- A wheel that meshes with a rubber track; each module has one at either end, 1,200 a year in all.
- Belt: section L, pitch 9.525 mm, teeth 1.9 mm high; 33 teeth to a turn. Its teeth mesh over the middle 25 mm of its width.
- Datum: wheel mid-plane and axis.
- Hub: pilot of 29.94 mm and a 50 mm flange whose face is 3 mm from the datum, with four M4 threads on a 40 mm circle.
- Each side carries a guide disc, 1.52 mm thick with a 75 mm bore, held by eight M4 x 8 screws on an 84 mm circle. Their heads are 2.2 mm high.
- Side plates: inside faces 17 mm from the datum, one on each side; at the drive wheel each carries a bearing housing, 36 mm across, that reaches in to 10 mm from the datum.
- Loads: 300 N radially, 6 N m of torque, and 240 N sideways at the rim.
- Grit and splashes; 120 rpm.

Thirty-three teeth fix the outside radius at 49.65 mm, so what remains is a light body that holds the discs. I use 6061-T6: the blank is turned, then grooves, windows and holes are milled half from each side. Grooves are 2.67 mm deep, 0.77 mm deeper than the belt's teeth. Their 1.65 mm floor rounds suit a cutter that can reach the middle.

The web is 6 mm thick. Windows leave eight spokes, 9 mm wide, and 3.5 mm of rim below the grooves. A side force of 240 N tilts the wheel with 12 N m; the worst spoke takes about 3 N m, or 56 MPa.

At the rim the spokes keep the full 25 mm width and hold the disc screws' threads, 8 mm deep from each side. Short arcs on them, 1.3 mm high and 74.9 mm across, centre the discs. Black anodising finishes it.

The part in CadQuery (millimetres):

```python
"""Toothed wheel."""

import math
import cadquery as cq

PITCH = 9.525
FLANK = 20
CORD_TO_LAND = 0.38  # on both faces; with the stock section the track stands 104.6 high
WHEEL_TEETH = 33
PITCH_R = WHEEL_TEETH * PITCH / (2 * math.pi)
WHEEL_R = PITCH_R - CORD_TO_LAND
WHEEL_W = 25  # the rim screws' heads just pass the plates
GROOVE_W, GROOVE_H, TIP_ROUND = 3.05, 2.67, 1.0
GROOVE_ROUND = 1.65  # for a cutter that reaches the wheel's middle; it stays clear of the belt's teeth
RECESS_D, WEB_T = 72, 6
SPOKES, SPOKE_W = 8, 9
WINDOW_IN, WINDOW_OUT, WINDOW_ROUND = 28, 43.5, 4.5
RIM_PCD, RIM_THREAD = 84, 8
SPIGOT_D, SPIGOT_H, SPIGOT_PLAY = 75, 1.3, 0.1  # centres a side disc
M4 = 4
TAP_DRILL = {M4: 3.3}
CLEAR = {M4: 4.5}
EDGE = 0.3
LEAD_IN = 0.5
HUB_D = 30
HUB_PCD, HUB_SCREWS = 40, 4
SLOPE = math.tan(math.radians(FLANK))


def circle_of(pcd, count, start=0):
    turns = [math.radians(start + 360 * k / count) for k in range(count)]
    return [(pcd / 2 * math.cos(t), pcd / 2 * math.sin(t)) for t in turns]


RIM_AT = circle_of(RIM_PCD, SPOKES)
HUB_AT = circle_of(HUB_PCD, HUB_SCREWS, 45)


def toothed_rim():
    """The toothed rim, with a groove on +X."""
    floor, over = WHEEL_R - GROOVE_H, GROOVE_H + 1
    groove = (
        cq.Workplane("XY")
        .polyline([
            (floor, -GROOVE_W / 2),
            (floor + over, -GROOVE_W / 2 - over * SLOPE),
            (floor + over, GROOVE_W / 2 + over * SLOPE),
            (floor, GROOVE_W / 2),
        ])
        .close()
        .extrude(WHEEL_W, both=True)
        .faces("<X").edges("|Z").fillet(GROOVE_ROUND)
        .val()
    )
    grooves = (
        cq.Workplane("XY")
        .polarArray(0, 0, 360, WHEEL_TEETH)
        .eachpoint(lambda loc: groove.moved(loc))
    )
    return (
        cq.Workplane("XY")
        .circle(WHEEL_R)
        .extrude(WHEEL_W / 2, both=True)
        .cut(grooves)
        .edges("|Z")
        .filter(lambda e: abs(math.hypot(e.Center().x, e.Center().y) - WHEEL_R) < 0.001)
        .fillet(TIP_ROUND)
    )


def wheel_windows(height):
    spokes = (
        cq.Workplane("XY")
        .polarArray(0.75 * WHEEL_R, 0, 360, SPOKES)
        .rect(WHEEL_R / 2, SPOKE_W)
        .extrude(height, both=True)
    )
    return (
        cq.Workplane("XY")
        .circle(WINDOW_OUT)
        .circle(WINDOW_IN)
        .extrude(height, both=True)
        .cut(spokes)
        .edges("|Z")
        .fillet(WINDOW_ROUND)
    )


spigot, top = SPIGOT_D - SPIGOT_PLAY, WHEEL_W / 2 + SPIGOT_H
recess = cq.Workplane("XY", origin=(0, 0, WEB_T / 2)).circle(RECESS_D / 2).extrude(top)
threads = (
    cq.Workplane("XY", origin=(0, 0, WHEEL_W / 2))
    .pushPoints(RIM_AT)
    .circle(M4 / 2)
    .extrude(-RIM_THREAD)
)

wheel = (
    toothed_rim()
    .union(cq.Workplane("XY").circle(spigot / 2).extrude(top, both=True))
    .copyWorkplane(cq.Workplane("XY", origin=(0, 0, top)))
    .pushPoints([(0, 0)]).hole(HUB_D)
    .pushPoints(HUB_AT).hole(CLEAR[M4])
    .pushPoints(RIM_AT).hole(TAP_DRILL[M4])
    .cut(recess).cut(recess.mirror("XY"))
    .cut(threads).cut(threads.mirror("XY"))
)
wheel = (
    wheel.edges("%CIRCLE")
    .filter(lambda e: abs(2 * e.radius() - HUB_D) < 0.005)
    .chamfer(LEAD_IN)
)
wheel = (
    wheel.faces("<Z or >Z")
    .edges("%CIRCLE")
    .filter(lambda e: abs(2 * e.radius() - spigot) < 0.005)
    .chamfer(EDGE)
)

result = wheel.cut(wheel_windows(top))
```
